This part tips a robot's gripper from hanging to level. It swings 90° on a 20 mm shaft between two cheeks 66 mm apart. Datum: the shaft's axis, gripper hanging; x across the axis, z up, y along it from the middle.

A cylinder's rod end, 16 mm wide and 32 mm across, acts on a 12 mm pin at x 24, z −24. It comes from above, pulls with up to 1.06 kN and pushes with up to 1.18 kN. Fixed stop screws, 13 mm across, meet the part at y 23: hanging, at x −28, z 20; tipped, at x 22, z 37.

A tool plate lies against the plane x = 6. It has M6 threads at y ±22, z −57 and −79, and holes for 6 mm dowels at y ±10, z −68. The gripper pulls with up to 226 N at z −126. Plates must be interchangeable. 30 a year.

One milled block combines crank, stops and tool mount, so their angles can't shift against each other. 6061 keeps the swinging mass low.

It is 64 mm wide, leaving 1 mm to each cheek. A 20 mm slot through the middle lets the rod end in with 2 mm at each side, and puts its pull between two equal walls. The pin's hole keeps 7 mm of metal to the outside. Shaft and pin holes are reamed in one set-up before the slot is cut. An M6 set screw holds the shaft.

A flat at z 20 meets the first stop. Another at x 37 turns upward and meets the second, with 1,057 N x 25.4/22 = 1.2 kN.

Below, the block narrows to a tail 14 mm thick. Its screw heads are sunk 7 mm. At the upper screws the gripper's pull gives 226 x 69 = 15.6 N m, about 11 MPa. The two dowel holes are placed within 0.02 mm, so any tool plate fits. The block is anodised.

The model, in build123d:

```python
"""Flip block."""

from build123d import *

CLEAR = {3: 3.4, 4: 4.5, 5: 5.5, 6: 6.6, 8: 9.0, 10: 11.0, 12: 13.5, 16: 17.5}  # ISO 273, medium
COUNTERBORE = {3: 6.5, 4: 8.0, 5: 9.5, 6: 11.0, 8: 15.0, 10: 18.0}
BEARINGS = {"6004": (20, 42, 12), "6001": (12, 28, 8), "6804": (20, 32, 7)}  # bore, outside, width


def grid(us, vs):
    return [(u, v) for u in us for v in vs]


def pair(gap, middle=0):
    return (middle - gap / 2, middle + gap / 2)


DOWEL_GRIP = 0.02
SINK = 7
SMALL_DOWEL_D = 6
CRANK, CRANK_ANGLE, PIN_D = 34, -45, 12
CRANK_PIN = Vector(CRANK, 0, 0).rotate(Axis.Y, -CRANK_ANGLE)
FLIP_W, FLIP_SLOT, TAIL_X, SET_SCREW_Y = 64, 20, (-8, 6), -20
FLIP_TOP, FLIP_HORN, FLIP_NOSE = 20, -36, 37
TOOL_SCREWS = grid(pair(44), pair(22, -68))
TOOL_DOWELS = grid(pair(20), (-68,))
CUT = Mode.SUBTRACT


def way(side):
    return Vector(*[float(side[0] + "1") * (axis == side[1]) for axis in "xyz"])


def point(side, level, spot):
    coordinates = list(spot)
    coordinates.insert("xyz".index(side[-1]), level)
    return Vector(*coordinates)


def sites(side, level, spots, origin=Vector(), x=None):
    """A location at each spot, its z looking out of the face."""
    x = x or ("+y" if side[1] == "x" else "+x")
    return [Location(Plane(origin + point(side, level, spot), way(x), way(side))) for spot in spots]


def outline(*corners):
    """A sketch through corners (u, v) or (u, v, radius)."""
    with BuildSketch(mode=Mode.PRIVATE) as shape:
        Polygon(*[corner[:2] for corner in corners], align=None)
        for u, v, radius in (corner for corner in corners if len(corner) == 3):
            fillet(shape.vertices().sort_by_distance((u, v, 0))[0], radius)
    return shape.sketch


def slots(spots, centres, width, angle=0):
    with BuildSketch(mode=Mode.PRIVATE) as shape:
        with Locations(*spots):
            SlotCenterToCenter(centres, width, rotation=angle)
    return shape.sketch


def prism(axis, span, sketch, mode=Mode.ADD):
    """Extrudes a sketch between two levels of an axis."""
    plane = {"x": Plane.YZ, "y": Plane.XZ, "z": Plane.XY}[axis]
    extrude(Pos(point(axis, min(span), (0, 0))) * (plane * sketch), max(span) - min(span), dir=way("+" + axis), mode=mode)


def turned(*corners, mode=Mode.ADD):
    """Revolves corners (radius, z) about z."""
    return revolve(Plane.XZ * outline(*corners), Axis.Z, mode=mode)


def sink(side, level, spots, *steps):
    """Holes whose wall runs through steps (diameter, depth)."""
    with BuildPart(mode=Mode.PRIVATE) as tool:
        turned((0, 0), *[(d / 2, -depth) for d, depth in steps], *[(0, -steps[-1][1])] * bool(steps[-1][0]))
    with Locations(*sites(side, level, spots)):
        add(tool.part, mode=CUT)


def drill(side, level, spots, d, depth):
    sink(side, level, spots, (d, 0), (d, depth))


def seat(side, level, spots, d, depth):
    """A fitting bore with a lead-in of 0.5."""
    sink(side, level, spots, (d + 1, 0), (d, 0.5), (d, depth))


def counterbore(side, level, spots, screw, sunk, depth):
    sink(side, level, spots, (COUNTERBORE[screw], 0), (COUNTERBORE[screw], sunk), (CLEAR[screw], sunk), (CLEAR[screw], depth))


def tap_through(side, level, spots, screw, depth):
    drill(side, level, spots, screw, depth)


back, face = TAIL_X
with BuildPart() as piece:
    prism("y", pair(FLIP_W), outline((FLIP_HORN, FLIP_TOP, 2), (16, FLIP_TOP, 15), (FLIP_NOSE, -12, 12), (FLIP_NOSE, -FLIP_NOSE, 8), (face, -FLIP_NOSE, 9),
                                     (face, -90, 2), (back, -90, 2), (back, -42, 12), (FLIP_HORN, 4, 12)))
    prism("x", (FLIP_HORN, FLIP_NOSE), slots([(0, 0)], 74, FLIP_SLOT, 90), CUT)  # room for the rod end
    seat("+y", FLIP_W / 2, [(0, 0)], BEARINGS["6804"][0], FLIP_W)
    seat("+y", FLIP_W / 2, [(CRANK_PIN.X, CRANK_PIN.Z)], PIN_D - DOWEL_GRIP, FLIP_W)
    counterbore("-x", back, TOOL_SCREWS, 6, SINK, face - back)
    seat("-x", back, TOOL_DOWELS, SMALL_DOWEL_D - DOWEL_GRIP, face - back)
    tap_through("+z", FLIP_TOP, [(0, SET_SCREW_Y)], 6, 14)

result = piece.part
```
